The last gear in a toy robot's drive turns the left wheel's axle. Positions are from the middle plane outward.

It is driven by a 10-tooth pinion, module 0.4, 20° pressure angle, shift +0.38, lying from 10.2 to 13.3 mm. The centre distance is 8.0 mm and the reduction 3:1. The same pinion carries a larger gear of 5.9 mm tip radius from 8.6 to 10.2, and this must pass clear.

The steel axle has a knurled stem 2.0 mm in diameter, which steps up to 2.5 mm at 14.3. The knurl's crests stand 0.1 mm over the stem's diameter. It comes in from outside, must turn with the gear and is held in the robot only by it.

The bay's inner wall is at 6.2 and its outer wall at 15.0. On the outside, a small pad at 14.55 takes side thrust; its top lies 3.4 mm below the axle's centre.

The stalled motor gives 7 mN m at this axle. Greased, 200,000 a year.

The 3:1 reduction asks for 30 teeth. A shift of −0.38 balances the pinion's, and keeps the centre distance at 8.0 mm. The teeth are 2.3 mm wide, from 10.7 to 13.0, within the pinion's length and clear of the larger gear beside it.

The axle hangs on this press fit, so the hub runs from 6.45 to 14.3 and gives the stem a little over 7 mm of bore. At 3.6 mm across it passes the larger gear with about 0.3 mm to spare. The bore is 1.99 mm, so the knurl's crests bite by 0.11 mm on the diameter. The axle's step stops on the bore's lead-in, about 0.05 mm inside the outer end.

A ring of 6.8 × 8.8 mm on the outer side meets the thrust pad. The gear then floats about 0.5 mm between pad and wall.

Stalled, the teeth carry 7 / 6 = 1.2 N, light for injection moulded acetal. The gate sits on a spoke between hub and ring. There its stub turns inside the ring, clear of the pad. The spoke's face is at 14.1, and with the ring against the pad it runs 0.65 mm from the bay's outer wall, so a stub of 0.5 mm at most does not rub.

The model, in build123d:

```python
"""Left axle gear."""

import math
from collections import namedtuple
from build123d import *

RIGHT, LEFT = SIDES = -1, 1
DRAFT, RIB_DRAFT, NOTCH_DRAFT = 1, 0.6, 3.5  # degrees; this gear uses only the second
LEAN, RIB_LEAN, NOTCH_LEAN = (math.tan(math.radians(angle)) for angle in (DRAFT, RIB_DRAFT, NOTCH_DRAFT))
AXLE_STEM = 2
LEAD_IN = 0.3
Teeth = namedtuple("Teeth", "module count shift thinned")
PRESSURE, ROOT_ROOM, SHIFT = 20, 0.1, 0.38
LEFT_WHEEL = Teeth(0.4, 30, -SHIFT, 0.08)
KNURLED = 0.01
GATE_R = 3.2
GATE_POCKET_D = 1.8
GATE_POCKET = 0.4
LEFT_X, RIGHT_X, HUB_X, HUB_D = (10.7, 13), (11.8, 14.1), (6.45, 14.3), 3.6
THRUST_RING = (3.4, 4.4)


def toward(origin, distance, angle):
    return origin[0] + distance * math.cos(math.radians(angle)), origin[1] + distance * math.sin(math.radians(angle))


def involute(angle):
    return math.tan(angle) - angle


def tip_r(gear):
    return gear.module * (gear.count / 2 + 1 + gear.shift)


def at_z(z):
    return Plane.XY.offset(z)


def post(start, end, d, lean=RIB_LEAN):
    """A round post, d across at start, that widens by its draft."""
    way = Vector(end) - Vector(start)
    return Solid.make_cone(d / 2, d / 2 + lean * way.length, way.length, Plane(start, z_dir=way))


def bore(start, end, d):
    way = Vector(end) - Vector(start)
    return Solid.make_cylinder(d / 2, way.length, Plane(start, z_dir=way))


def turned(points, plane=Plane.XY):
    """A profile of (r, z), revolved about the plane's z axis."""
    with BuildPart() as part:
        with BuildSketch(Plane.XZ):
            with BuildLine():
                Polyline(*points, close=True)
            make_face()
        revolve(axis=Axis.Z)
    return plane.location * part.part


def seat(d, z):
    """A bore along z, with a lead-in at each end."""
    r = d / 2
    return turned([(0, z[0]), (r + LEAD_IN, z[0]), (r, z[0] + LEAD_IN), (r, z[1] - LEAD_IN), (r + LEAD_IN, z[1]), (0, z[1])])


def teeth(gear, z=0):
    """An involute spur gear's outline at the height z, with a tooth on its x axis."""
    angle, pitch = math.radians(PRESSURE), gear.module * gear.count / 2
    base, root, tip = pitch * math.cos(angle), pitch - gear.module * (1 - gear.shift) - ROOT_ROOM, tip_r(gear)

    def half(r):
        thick = math.pi / 2 + 2 * gear.shift * math.tan(angle) - gear.thinned / gear.module
        return math.degrees(thick / gear.count + involute(angle) - involute(math.acos(min(base / r, 1))))

    low = max(base, root + 0.02)
    step, edges = 360 / gear.count, []
    for at in (k * step for k in range(gear.count)):
        for s in SIDES:
            foot, *flank = [toward((0, 0), r, at + s * half(max(r, low))) for r in (root, low, (low + tip) / 2, tip)]
            edges += [Edge.make_line(foot, flank[0]), Edge.make_three_point_arc(*flank)]
        edges.append(Edge.make_three_point_arc(*[toward((0, 0), tip, at + s * half(tip)) for s in (-1, 0, 1)]))
        edges.append(Edge.make_three_point_arc(*[toward((0, 0), root, at + a) for a in (half(low), step / 2, step - half(low))]))
    with BuildSketch(at_z(z)) as outline:
        add(Face(Wire(edges)))
    return outline.sketch


def spur_gear(hole, toothed, plain=(), gate=None):
    """Along z, which is measured from the middle of the robot. toothed: rows of teeth, from and to; plain: hubs and collars as diameter, root and end; gate: the face that has the gate's pocket."""
    ends = [z for _, *span in (*toothed, *plain) for z in span]
    with BuildPart() as gear:
        for each, start, end in toothed:
            extrude(teeth(each, start), end - start, dir=(0, 0, 1))
        for d, root, end in plain:
            add(post((0, 0, end), (0, 0, root), d))
        if hole:
            add(seat(hole, (min(ends), max(ends))), mode=Mode.SUBTRACT)
        if gate:
            add(bore((GATE_R, 0, gate - GATE_POCKET), (GATE_R, 0, gate + GATE_POCKET), GATE_POCKET_D), mode=Mode.SUBTRACT)
    return gear.part


wheel = LEFT_WHEEL
x = LEFT_X

with BuildPart() as gear:
    add(spur_gear(AXLE_STEM - KNURLED, [(wheel, *x)], [(HUB_D, root, end) for root, end in zip(x, HUB_X)]))
    with BuildSketch(at_z(HUB_X[1])):
        Circle(THRUST_RING[1])
        Circle(THRUST_RING[0], mode=Mode.SUBTRACT)
    extrude(amount=x[1] - HUB_X[1])
    if x[1] < RIGHT_X[1]:  # a spoke from hub to ring carries the gate
        with BuildSketch(at_z(RIGHT_X[1])):
            with Locations((AXLE_STEM / 2 + LEAD_IN, 0)):
                Rectangle(sum(THRUST_RING) / 2 - AXLE_STEM / 2 - LEAD_IN, GATE_POCKET_D, align=(Align.MIN, Align.CENTER))
        extrude(amount=x[1] - RIGHT_X[1])

result = gear.part
```
